- Job: a hand lever that frees a plug-in circuit card from its backplane socket.
- Datum: the card's front and side edges, before the corner between them is cut.
- Card: 1.6 mm thick, with a 2.5 mm pivot hole 6.35 mm from both edges. The cut runs from the front edge, 4.8 mm short of the corner, to the side edge, 2.5 mm short of it.
- Pivot: slotted spring pin, 2.5 x 6 mm, pressed into the card.
- Cage: a flat rail face to push on, 0.3 mm ahead of the front edge, from the side edge outward. Card guides start 14 mm behind the front edge; stay ahead of them.
- Motion: draw the card out by at least 5 mm, stop at both ends on the card, and stay open when released.
- Load: 90 N at the card, friction included. The hand gives 50 N at most.
- Indoor air, 15 to 40 °C.
- 300 a year, with no money for a mould.

With no mould allowed, the lever is sintered from PA12 powder. It straddles the card: a 2 mm slot leaves 0.2 mm on each face, and each cheek is 2.2 mm thick. The 6.4 mm across the cheeks covers the 6 mm pin, which drags in both and holds the lever open.

The heel ends 8.5 mm from the pivot, 2.15 mm past the card's side edge, so it catches the rail. The handle reaches 23.5 mm the other way. Turning 33 degrees, until the web meets the cut corner, moves the heel by 5.4 mm.

At 50 N near the handle's end, the heel carries 50 x 23/7.7 = 149 N. Its root is 10 x 3.5 mm and sees 149 x 4.2/20.4 = 31 MPa, against about 45 MPa for PA12. It is built lying flat, so this bending runs along the layers.

The handle is 10 mm high and overhangs the card by 4.2 mm on each face, which gives fingertips a hold. The cheeks end at least 2.6 mm ahead of the guides.

The part in CadQuery (millimetres):

```python
"""Ejector. A lever that straddles the board; its heel stands past the card's side edge and bears on the cage's front rail.

The origin is on the pivot's axis, midway through the card's thickness; +X points into the cage, +Y toward the card's side edge.
"""

import cadquery as cq

PIVOT_X = 6.35
PIVOT_HOLE = 2.5
HANDLE_HEIGHT, HANDLE_THICK, HANDLE_END, HEEL_END, EJECTOR_R = 10, 3.5, -23.5, 8.5, 0.8
CHEEKS, SLOT, EDGE_PLAY = 6.4, 2, 0.3
WEB_X = -PIVOT_X - EDGE_PLAY
CHEEK_OUTLINE = [(WEB_X, -15.5), (-1.5, -15.5), (1.5, -10), (5, 2), (3.2, PIVOT_X), (1.2, PIVOT_X), (0.5, 3.5), (WEB_X, 3.5)]
DIMPLE_AT, DIMPLE_D = (-3.5, -5.5), 2

front = WEB_X - HANDLE_THICK
ejector = (
    cq.Workplane("XY")
    .polyline([(front, HANDLE_END), (WEB_X, HANDLE_END), *CHEEK_OUTLINE, (WEB_X, HEEL_END), (front, HEEL_END)])
    .close()
    .extrude(HANDLE_HEIGHT / 2, both=True)
    .edges("|Z")
    .filter(lambda e: abs(e.Center().x - WEB_X) > 0.1 or e.Center().y > 0)
    .fillet(EJECTOR_R)
)

# The slot for the board, and the steps from the handle down to the cheeks
step_z = (CHEEKS + HANDLE_HEIGHT) / 2
slot = (
    cq.Workplane("XZ", origin=(WEB_X + HANDLE_HEIGHT, 0, 0))
    .rect(2 * HANDLE_HEIGHT, SLOT)
    .extrude(-HANDLE_END, both=True)
)
steps = (
    cq.Workplane("XZ", origin=(WEB_X + HANDLE_HEIGHT, 0, 0))
    .pushPoints([(0, -step_z), (0, step_z)])
    .rect(2 * HANDLE_HEIGHT, HANDLE_HEIGHT)
    .extrude(-HANDLE_END, both=True)
)
ejector = ejector.cut(slot).cut(steps)

# The heel narrows toward its tip
heel_corners = (
    cq.Workplane("YZ", origin=(WEB_X, 0, 0))
    .pushPoints([(HEEL_END, -HANDLE_HEIGHT / 2), (HEEL_END, HANDLE_HEIGHT / 2)])
    .polygon(4, 2 * (HEEL_END - PIVOT_X))
    .extrude(-HANDLE_THICK)
)
ejector = ejector.cut(heel_corners)

dimple = cq.Workplane("XY", origin=(*DIMPLE_AT, CHEEKS / 2)).circle(DIMPLE_D / 2).extrude(-0.5)
pivot = cq.Workplane("XY").circle(PIVOT_HOLE / 2).extrude(HANDLE_HEIGHT, both=True)
ejector = ejector.cut(dimple).cut(pivot)

result = ejector
```
